This part carries liquid or gas between a threaded port and a soft tube. Distances run from the port's flat face.

- Port: 1/4-28 UNF-2B, tapped at least 4.5 mm deep, mouth up to 6.6 mm.
- Seal: a PTFE washer, 6 x 10 x 0.5 mm, squeezed to 0.45 mm on that face. It must stay on the part before fitting.
- Tightening: 8 mm spanner, 300 N mm, about 260 N of preload.
- Tube: 2.38 mm bore, pushed on by hand along the port's axis; it must seal and grip. A 2 mm wide clamp goes round it.
- Reach: at most 14 mm out from the face.
- Loads: 7 bar, proof 21 bar; 5 N sideways at the free end.
- Flow: 100 ml of water a minute for under 5 kPa.
- Exposure: -23 to 66 °C, ethanol, bleach, dilute acids; autoclaved loose. No metal.
- Quantity: 500,000 a year.

Bleach, acids, steam and the ban on metal point to PVDF, and the quantity pays for an injection mould.

The tube end is a single cone with a rounded tip, 2.06 mm across its end face and 3.55 mm at a sharp crest, so it enters the bore and stretches it by half. The 2.85 mm stem behind gives the tube a 0.35 mm step to grip and the clamp 2.6 mm of straight length. A 1.2 mm fillet takes the side load into the hexagon, which is 7.9 mm across flats.

At the shoulder, a round-bottomed relief 5.15 mm across holds the washer captive behind the 6.25 mm thread. The 4.5 mm stud enters the port by 4.05 mm and can't bottom.

The bore has a 1.25 mm waist, which leaves the stem about 0.8 mm of wall. It opens toward both ends, so two core pins can draw out. Pockets in the six flats thin the hexagon against sink, and their floors lie parallel to the parting plane so that two mould halves release them.

The model, in CadQuery:

```python
"""Body, along X from the hexagon's front face at x = 0: thread toward +X, barb toward -X.

The port's flat face lies at x = 4.75, with the washer squeezed to 0.45.
"""

import cadquery as cq
from math import ceil, cos, radians, sin, sqrt, tan

HEX_AF = 7.9  # takes a 5/16 in or 8 mm spanner
HEX_LEN = 4.3
HEX_CHAMFER = 30
FACE_DRAFT = 1  # front face and shoulder fall away outward, so that the mould doesn't scuff them
BARB_LEN = 7.4
CONE_LEN = 3.6
TIP_D = 2.4
TIP_R = 0.2  # takes the end face under the tube's bore
CREST_D = 3.55
STEM_D = 2.85
STEM_R = 1.2
PITCH = 25.4 / 28
MAJOR_D = 6.25
PITCH_D = 5.69  # the middle of class 2A
FLANK = 30
ROOT_R, RIDGE_R = 0.14, 0.11
THREAD_LEN = 4.5
LEAD_IN = 0.5
GROOVE_X = 0.3  # from the shoulder to the first groove, on top
NECK_D, NECK_R = 5.15, 0.3  # round-bottomed relief at the shoulder
MOUTH_D, MOUTH_LEN = 1.8, 0.8
BORE_D = 1.25  # narrower than its mouth, to give the stem the wall that PVDF needs to fill
BORE_DRAFT = 0.55
FLARE_D = 2.6  # widens from the stem's root to keep the wall under the thread even
POCKET_X = 2.05
POCKET_LEN = 2.1
POCKET_DRAFT = 1
MIDDLE_W, MIDDLE_DEPTH, MIDDLE_DRAFT = 2.6, 1.2, 10
SIDE_Y, SIDE_Z, SIDE_DRAFT = 2.9, 0.8, 5
FLAT = HEX_AF / 2
TIP_X = -BARB_LEN
CREST_X = TIP_X + CONE_LEN
WAIST_X = -STEM_R
END_X = HEX_LEN + THREAD_LEN
TOE = NECK_D / 2 + NECK_R  # radius at which the relief meets the shoulder
X_AXIS = ((0, 0, 0), (1, 0, 0))


def slope(degrees):
    return tan(radians(degrees))


def thread_groove():
    """One turn of the groove between two rounded ridges, starting on top at x = 0."""
    height = PITCH / 2 / slope(FLANK)
    low, high = (PITCH_D - height) / 2, (PITCH_D + height) / 2
    s, c = sin(radians(FLANK)), cos(radians(FLANK))

    # Centres of the root's and the ridges' arcs, and where the arcs meet the flanks
    root_z = low + ROOT_R / s
    ridge_z = high - RIDGE_R / s
    root_x, root_end = ROOT_R * c, root_z - ROOT_R * s
    ridge_x, ridge_end = PITCH / 2 - RIDGE_R * c, ridge_z + RIDGE_R * s
    mid_x, mid_z = PITCH / 2 - RIDGE_R * s, ridge_z + RIDGE_R * c
    side_x = 0.97 * PITCH / 2
    side_z = ridge_z + sqrt(RIDGE_R**2 - (PITCH / 2 - side_x) ** 2)

    helix = cq.Wire.makeHelix(PITCH, PITCH, PITCH_D / 2, dir=cq.Vector(1, 0, 0))
    return (
        cq.Workplane("XZ")
        .moveTo(-side_x, high)
        .lineTo(-side_x, side_z)
        .threePointArc((-mid_x, mid_z), (-ridge_x, ridge_end))
        .lineTo(-root_x, root_end)
        .threePointArc((0, root_z - ROOT_R), (root_x, root_end))
        .lineTo(ridge_x, ridge_end)
        .threePointArc((mid_x, mid_z), (side_x, side_z))
        .lineTo(side_x, high)
        .close()
        .sweep(cq.Workplane(obj=helix), isFrenet=True)
    )


def threaded_end():
    """Relief, thread and lead-in, from the shoulder at x = 0."""
    major = MAJOR_D / 2
    apex = TOE - NECK_R / slope(FLANK / 2)
    groove = thread_groove()
    stud = (
        cq.Workplane("XY")
        .polyline([(NECK_R, 0), (THREAD_LEN, 0), (THREAD_LEN, major - LEAD_IN), (THREAD_LEN - LEAD_IN, major),
                   (NECK_R, major)])
        .close()
        .revolve(360, *X_AXIS)
    )
    for turn in range(-1, ceil(THREAD_LEN / PITCH)):
        stud = stud.cut(groove.translate((GROOVE_X + turn * PITCH, 0, 0)))

    # Neck, and the relief round it
    neck = cq.Workplane("YZ").circle(TOE).extrude(NECK_R)
    relief = (
        cq.Workplane("XY")
        .moveTo(0, FLAT)
        .lineTo(0, TOE)
        .threePointArc((NECK_R, NECK_D / 2),
                       (NECK_R + NECK_R * cos(radians(FLANK)), TOE - NECK_R * sin(radians(FLANK))))
        .lineTo((FLAT - apex) * slope(FLANK), FLAT)
        .close()
        .revolve(360, *X_AXIS)
    )
    return stud.union(neck).cut(relief)


def pocket(y0, y1, floor, wall_draft):
    """The room of a pocket whose floor runs from y0 to y1, up to the top flat."""
    lean = (FLAT - floor) * slope(wall_draft)
    x0, x1 = POCKET_X - POCKET_LEN / 2, POCKET_X + POCKET_LEN / 2
    end_lean = (FLAT - floor) * slope(POCKET_DRAFT)
    ends = (
        cq.Workplane("XZ")
        .polyline([(x0, floor), (x1, floor), (x1 + end_lean, FLAT), (x0 - end_lean, FLAT)])
        .close()
        .extrude(2 * HEX_AF, both=True)
    )
    return (
        cq.Workplane("YZ")
        .polyline([(y0, floor), (y1, floor), (y1 + lean, FLAT), (y0 - lean, FLAT)])
        .close()
        .extrude(HEX_LEN)
        .intersect(ends)
    )


middle = pocket(-MIDDLE_W / 2, MIDDLE_W / 2, FLAT - MIDDLE_DEPTH, MIDDLE_DRAFT)
side = pocket(SIDE_Y, HEX_AF, SIDE_Z, SIDE_DRAFT)
pockets = [middle, side, side.mirror("XZ")]
stud = threaded_end()

# Hexagon, chamfered at both ends down to the circle of its flats
front = (FLAT - STEM_D / 2) * slope(FACE_DRAFT)
back = HEX_LEN - (FLAT - TOE) * slope(FACE_DRAFT)
peak = FLAT + (back - front) / 2 / slope(HEX_CHAMFER)
envelope = (
    cq.Workplane("XY")
    .polyline([(0, 0), (HEX_LEN, 0), (HEX_LEN, TOE), (back, FLAT), ((front + back) / 2, peak), (front, FLAT),
               (0, STEM_D / 2)])
    .close()
    .revolve(360, *X_AXIS)
)
body = cq.Workplane("YZ").polygon(6, HEX_AF / cos(radians(30))).extrude(HEX_LEN).intersect(envelope)

# A pocket in each flat
for room in pockets:
    body = body.cut(room).cut(room.mirror("XY"))  # the lower three

# Stem and barb; the crest stays sharp, to seal and bite
barb = (
    cq.Workplane("XY")
    .polyline([(TIP_X, 0), (0, 0), (0, STEM_D / 2), (CREST_X, STEM_D / 2), (CREST_X, CREST_D / 2),
               (TIP_X, TIP_D / 2)])
    .close()
    .revolve(360, *X_AXIS)
    .faces("<X")
    .edges()
    .fillet(TIP_R)
)
body = body.union(barb).edges(cq.selectors.NearestToPointSelector((0, 0, 0))).fillet(STEM_R)

# Thread
body = body.union(stud.translate((HEX_LEN, 0, 0)))

# Bore, without a step: it opens from its waist toward both ends
throat_x = TIP_X + MOUTH_LEN
throat = BORE_D / 2 + (WAIST_X - throat_x) * slope(BORE_DRAFT)
bore = (
    cq.Workplane("XY")
    .polyline([(TIP_X, 0), (END_X, 0), (END_X, FLARE_D / 2), (WAIST_X, BORE_D / 2), (throat_x, throat),
               (TIP_X, MOUTH_D / 2)])
    .close()
    .revolve(360, *X_AXIS)
)

result = body.cut(bore)
```
